When a loaded drone lands, its splayed legs try to spread. A bar between each left and right leg holds them together and carries small radar units.

Measured from the bar's middle, along its axis:
- The legs are 22 mm tubes whose axes cross the bar's line at 257.6 mm each way, at 72° to it.
- The bar enters sockets of 20 mm bore, each split along the bar into two halves that are screwed shut round it. It must not touch the legs.
- Each socket has two opposed pips, 4.85 mm across and 2 mm long, at 226.6 mm. The pips at both ends lie in one plane.
- Radars of about 90 g clamp on at 192 mm, also to a 20 mm diameter.
- Landing tension: 350 N per foot, 200 mm outboard of the leg's top, with the bar 365 mm below that top, gives about 190 N.

Quantity: 6,000 a year, for use in rain and fertiliser dust.

The sockets and radar clamps all want a plain 20 mm round, so nothing beats a length of standard tube. I take 6061-T6 with a 1.5 mm wall. The 190 N tension gives under 3 MPa, even across the pip holes. Strength doesn't set the wall; a stock size that resists dents from clamps and stones does. Wet fertiliser would pit the bare metal, so the tube is painted.

The bar is 484 mm long. At 242 mm from the middle its square-cut ends stop just under 1 mm short of the leaning legs. A square saw cut is then enough, with no mitre to match the angle.

A 5 mm hole goes right through the tube 15.4 mm from each end, for the pips. They carry the pull without relying on clamp friction. Both holes are drilled in one jig, because a twist between them would keep one socket from closing. The bar is the same from either end, so it can't be fitted the wrong way round.

The part in FreeCAD (millimetres):

```python
"""Crossbar. It runs along z from one end at z = 0, so the brief's datum, its middle, is at z = 242.

The leg's points are in the aircraft's coordinates, where the bar's middle has x = 0.
"""

import FreeCAD as App
import Part
from FreeCAD import Vector

LEG_D = 22
LEG_WALL = 1.5
BAR_D = 20
LEG_ANKLE = (321, 335, 97)
LEG_KNEE = (216, 142, 362)
BAR_Z = 257
PIP_HOLE = 5
PIP_AT = 20


def sleeve(bore, d, length):
    return Part.makeCylinder(d / 2, length).cut(Part.makeCylinder(bore / 2, length))


SHIN = (Vector(*LEG_KNEE) - Vector(*LEG_ANKLE)).normalize()
BAR_AT = Vector(*LEG_ANKLE) + SHIN * ((BAR_Z - LEG_ANKLE[2]) / SHIN.z)
BAR_HALF = round(BAR_AT.x) - 16
BAR_PIPS = [BAR_HALF + s * (BAR_AT.x - LEG_D / 2 - PIP_AT) for s in (1, -1)]

bar = sleeve(BAR_D - 2 * LEG_WALL, BAR_D, 2 * BAR_HALF)
for z in BAR_PIPS:
    bar = bar.cut(Part.makeCylinder(PIP_HOLE / 2, 2 * BAR_D, Vector(-BAR_D, 0, z), Vector(1, 0, 0)))

result = bar
Part.show(result)
```
